This lid closes a worm gearbox and carries its motor. Origin: output axis at the case's rim.

- Case inside, tangent arcs (x, y, r): (0, 0, 18.4), (20.6, -9, 16.4), (36, 5, 11.5), (10.5, 21.5, -5); its 1.8 mm wall is open at the motor from x 11.3 to 35.7, down to z -10.9.
- Output bearing 13 x 5, lower face at z 1.2; 39 N upwards, 90 N sideways.
- Gear pins, 3 mm, at (36.05, 4.5) and (20.56, -9.01), end at z 3.6; gears end at z 0.6.
- Motor along y at x 23.5, z -3.2: face at y 19, boss 10, two M2.5 holes 16 apart in x. Its 2.3 mm shaft ends at y -0.9 and needs support there: 30 N endwise, 12 N sideways.
- A 12.6 mm pinion turns on the second pin, above a 31.3 mm wheel that ends at z -7.8. A 19.2 mm worm wheel turns on the first, from z -5.7 to -0.7. The 8.2 mm worm on the motor's shaft starts at y 2.
- Fixing points: (-20.6, ±15), (51, -5) to the chassis, 2.9 mm screws with 5.5 mm heads; (-4, ±22.4) to the case, 2.2 mm screws with 4.2 mm heads.
- Ceiling: z 5.8, or 8.4 within 9.7 mm of the origin.

120,000 a year.

Everything here depends on holding axes in line under load, so the lid is one moulding of 30% glass-filled nylon.

The motor hangs on a wall 2.5 mm thick that drops from the roof to z -10.7. Opposite it, a small pillow holds a bronze bush for the shaft's tip, with a hard thrust disc behind it. One slide in the tool forms the motor face, its three holes and the bush's seat, so they share an axis in the tool, and even shrinkage leaves it so; warping, to which glass-filled nylon is prone, can still tilt wall and pillow. The seat is 0.04 mm under the 5 mm bush, for a press fit. The pillow is only 3.1 mm deep, which leaves 0.5 mm to the pinion; its rounded corner clears the worm wheel by 0.3 mm.

The roof is 1.8 mm thick. A boss gives the output bearing a 13.04 mm seat, so the bearing slides and the lid lifts off again, and a shoulder above it takes the 39 N. Two bosses hold the pins' ends and stop 0.2 mm above the gears. Three lugs take the chassis screws and two smaller ones the case screws.

CAD program (CadQuery, mm):

```python
"""Gear lid. The origin lies on the output axis, 38.2 mm below the case's rim."""

import math
import cadquery as cq

WALL = 2
DRAFT = 0.7
WORM_MODULE = 0.6
WORM_PITCH_R = 3.5
WORM_TEETH = 30
MESH_Y = 4.5
PILLOW_Y, PILLOW_R, TAIL_BUSH, THRUST_DISC_Y = (-2.2, 0.9), 1, (5, 2.5), (-1.3, -1)  # bearing for the tip of the motor's shaft; bush: outside, length
FIRST_MODULE, FIRST_TEETH = 1, (11, 30)
LAST_MODULE = 0.8
LAST_TEETH = (13, 43)
CENTRE_PLAY = 0.05
MOTOR_X, MOTOR_FACE_Y, MOTOR_Z = 23.5, 19, 35
WORM_WHEEL_AT = (MOTOR_X + WORM_PITCH_R + WORM_MODULE * WORM_TEETH / 2 + CENTRE_PLAY, MESH_Y)
FIRST_CENTRES = FIRST_MODULE * sum(FIRST_TEETH) / 2 + CENTRE_PLAY
LAST_CENTRES = LAST_MODULE * sum(LAST_TEETH) / 2 + CENTRE_PLAY
WORM_WHEEL_REACH = math.hypot(*WORM_WHEEL_AT)
IDLER_ANGLE = math.atan2(*WORM_WHEEL_AT[::-1]) - math.acos((LAST_CENTRES**2 + WORM_WHEEL_REACH**2 - FIRST_CENTRES**2) / (2 * LAST_CENTRES * WORM_WHEEL_REACH))
IDLER_AT = (LAST_CENTRES * math.cos(IDLER_ANGLE), LAST_CENTRES * math.sin(IDLER_ANGLE))
GEAR_Z = (25.2, 38.8)  # both cluster gears, hub end to hub end
CASE_RIM_Z = 38.2
LID_Z = (40.2, 42)
CASE_WALL = 1.8
MOTOR_WALL_X, MOTOR_WALL_T, MOTOR_WALL_Z = (11.5, 35.5), 2.5, 27.5
CASE_MOUNTS = [(-20.6, 15), (-20.6, -15), (51, -5)]  # screws to the chassis
LID_SCREWS = [(-4, 22.4), (-4, -22.4)]
PIN_D, PIN_L, PIN_Z = 3, 20, 21.8  # dowel pins ISO 2338
UPPER_BEARING, UPPER_BEARING_Z = (6, 13, 5), 39.4  # 686
SEAT_PLAY = 0.04
DRIVE_MOTOR = (27.7, 32.6, 10, 2.4, 2.3, 19.9, 2.5, 16, 10)  # 365 size
CLEAR = 3.2
SMALL_CLEAR = 2.5
SMALL_BOSS_D = 4.8
CASE_PLAN = [(0, 0, 18.4), (*IDLER_AT, 16.4), (WORM_WHEEL_AT[0], 5, MOTOR_FACE_Y - MOTOR_WALL_T - 5), (10.5, MOTOR_FACE_Y - MOTOR_WALL_T + 5, -5)]


def lean(height, angle=DRAFT):
    return abs(height) * math.tan(math.radians(angle))


def oblong(x0, x1, y0, y1, r):
    return [(x0 + r, y0 + r, r), (x1 - r, y0 + r, r), (x1 - r, y1 - r, r), (x0 + r, y1 - r, r)]


def outline(plan, grow=0.0, z=0.0):
    """A wire around the plan's circles (x, y, r); a negative radius makes a hollow."""
    circles = [(cq.Vector(x, y, z), r + grow) for x, y, r in plan]
    normals = []
    for (a, ra), (b, rb) in zip(circles, circles[1:] + circles[:1]):
        normals.append(math.atan2((b - a).y, (b - a).x) - math.acos(max(-1, min(1, round((ra - rb) / (b - a).Length, 12)))))

    def on(k, angle):
        return circles[k][0] + cq.Vector(math.cos(angle), math.sin(angle), 0) * circles[k][1]

    edges = []
    for k, (_, r) in enumerate(circles):
        start, end = normals[k - 1], normals[k]
        sweep = (end - start) % math.tau if r > 0 else -((start - end) % math.tau)
        edges.append(cq.Edge.makeThreePointArc(on(k, start), on(k, start + sweep / 2), on(k, end)))
        onward = on((k + 1) % len(circles), end)
        if (onward - on(k, end)).Length > 1e-3:
            edges.append(cq.Edge.makeLine(on(k, end), onward))
    return cq.Wire.assembleEdges(edges)


def drafted(plan, root, tip, grow=0.0, angle=DRAFT):
    """A prism that narrows from its root to its tip."""
    return cq.Solid.makeLoft([outline(plan, grow, root), outline(plan, grow - lean(tip - root, angle), tip)], True)


def flat(plan, z0, z1):
    return cq.Solid.extrudeLinear(outline(plan, 0, z0), [], cq.Vector(0, 0, z1 - z0))


def peg(at, root, tip, d):
    """A boss, d across at its tip."""
    return cq.Solid.makeCone(d / 2 + lean(tip - root), d / 2, tip - root, cq.Vector(*at, root))


def rods(points, z0, z1, d):
    return cq.Workplane("XY", origin=(0, 0, z0)).pushPoints(points).circle(d / 2).extrude(z1 - z0)


def turned(points, at=(0, 0)):
    """A solid of revolution from corners (r, z)."""
    return cq.Workplane("XZ", origin=(*at, 0)).polyline(points).close().revolve(360, (0, 0, 0), (0, 1, 0))


def pilot(at, mouth, floor, d):
    """A blind, slightly tapered hole for the end of a gear pin, with its lead-in."""
    return turned([(0, mouth - 1), (d / 2 + 0.4, mouth - 1), (d / 2 + 0.4, mouth), (d / 2 + 0.05, mouth + 0.5), (d / 2 - 0.05, floor), (0, floor)], at)


def case_ear(at, z0, z1):
    """A lug for a mounting screw, rooted in the nearest part of the case's wall."""
    x, y, r = min(CASE_PLAN, key=lambda c: math.dist(at, c[:2]) - c[2])
    share = (r + CASE_WALL / 2) / math.dist(at, (x, y))
    root = (x + (at[0] - x) * share, y + (at[1] - y) * share)
    return flat([(*at, 3.3), (*root, 3.6)], z0, z1)


def motor_wall_holes(y0, y1):
    boss, screws = DRIVE_MOTOR[2], DRIVE_MOTOR[7]
    plane = cq.Workplane("XZ", origin=(MOTOR_X, y0, MOTOR_Z))
    return [
        plane.circle((boss + 0.1) / 2).extrude(y0 - y1),
        plane.pushPoints([(screws / 2, 0), (-screws / 2, 0)]).circle(2.8 / 2).extrude(y0 - y1),
    ]


def tail_seat(reach):
    """The seat of the tail bush and its thrust disc, with a lead-in, drawn out to y = reach."""
    r, floor, mouth = TAIL_BUSH[0] / 2 - 0.02, THRUST_DISC_Y[0], PILLOW_Y[1]
    return (
        cq.Workplane("XY", origin=(MOTOR_X, 0, MOTOR_Z))
        .polyline([(0, floor), (r, floor), (r, mouth - 0.4), (r + 0.25, mouth - 0.15), (r + 0.3, reach), (0, reach)])
        .close()
        .revolve(360, (0, 0, 0), (0, 1, 0))
    )


seat, (x0, x1), (under, top) = (UPPER_BEARING[1] + SEAT_PLAY) / 2, MOTOR_WALL_X, LID_Z
pins, bearing_top, inner = (WORM_WHEEL_AT, IDLER_AT), UPPER_BEARING_Z + UPPER_BEARING[2], MOTOR_FACE_Y - MOTOR_WALL_T

lid = cq.Workplane(obj=drafted(CASE_PLAN, CASE_RIM_Z, top, CASE_WALL))
for at in CASE_MOUNTS:
    lid = lid.union(case_ear(at, CASE_RIM_Z, CASE_RIM_Z + WALL))
for x, y in LID_SCREWS:
    lid = lid.union(flat([(x, y, SMALL_BOSS_D / 2 + 0.2), (0.87 * x, 0.87 * y, SMALL_BOSS_D / 2 + 0.3)], CASE_RIM_Z, CASE_RIM_Z + WALL))
lid = lid.cut(flat(CASE_PLAN, CASE_RIM_Z - 1, under))

# Wall that carries the motor
side, front = lean(top - MOTOR_WALL_Z), lean(top - MOTOR_WALL_Z, 0.55)
sections = [
    cq.Wire.makePolygon(
        [cq.Vector(x0 + a, inner + b, z), cq.Vector(x1 - a, inner + b, z), cq.Vector(x1 - a, MOTOR_FACE_Y, z), cq.Vector(x0 + a, MOTOR_FACE_Y, z)],
        close=True,
    )
    for a, b, z in ((0, -front / 2, top - 0.2), (side, front / 2, MOTOR_WALL_Z))
]
lid = lid.union(cq.Solid.makeLoft(sections, True))

# Pillow that takes the worm's side load and thrust
half = TAIL_BUSH[0] / 2 + 1.1
lid = lid.union(drafted(oblong(MOTOR_X - half, MOTOR_X + half, *PILLOW_Y, PILLOW_R), under + 0.5, MOTOR_Z - half, 0.05, 0.55))

lid = lid.union(peg((0, 0), UPPER_BEARING_Z, bearing_top + 1.5, 2 * seat + 3.4))
for at in pins:
    lid = lid.union(peg(at, GEAR_Z[1] + 0.2, PIN_Z + PIN_L + 1.5, 5.8))

holes = [turned([(0, 38), (seat + 0.4, 38), (seat + 0.4, UPPER_BEARING_Z), (seat, UPPER_BEARING_Z + 0.4), (seat, bearing_top), (seat - 1, bearing_top), (seat - 1, 50), (0, 50)])]
holes += [pilot(at, GEAR_Z[1] + 0.2, PIN_Z + PIN_L + 0.3, PIN_D + 0.1) for at in pins]
holes += [rods(CASE_MOUNTS, 35, 45, CLEAR), rods(LID_SCREWS, 35, 45, SMALL_CLEAR)]
# Room for the screws' heads
holes += [rods(LID_SCREWS, CASE_RIM_Z + WALL, 45, 4.6), rods(CASE_MOUNTS, CASE_RIM_Z + WALL, 45, 5.9)]
holes += [*motor_wall_holes(inner - 0.2, MOTOR_FACE_Y + 1), tail_seat(PILLOW_Y[1] + 1)]
for hole in holes:
    lid = lid.cut(hole)

result = lid
```
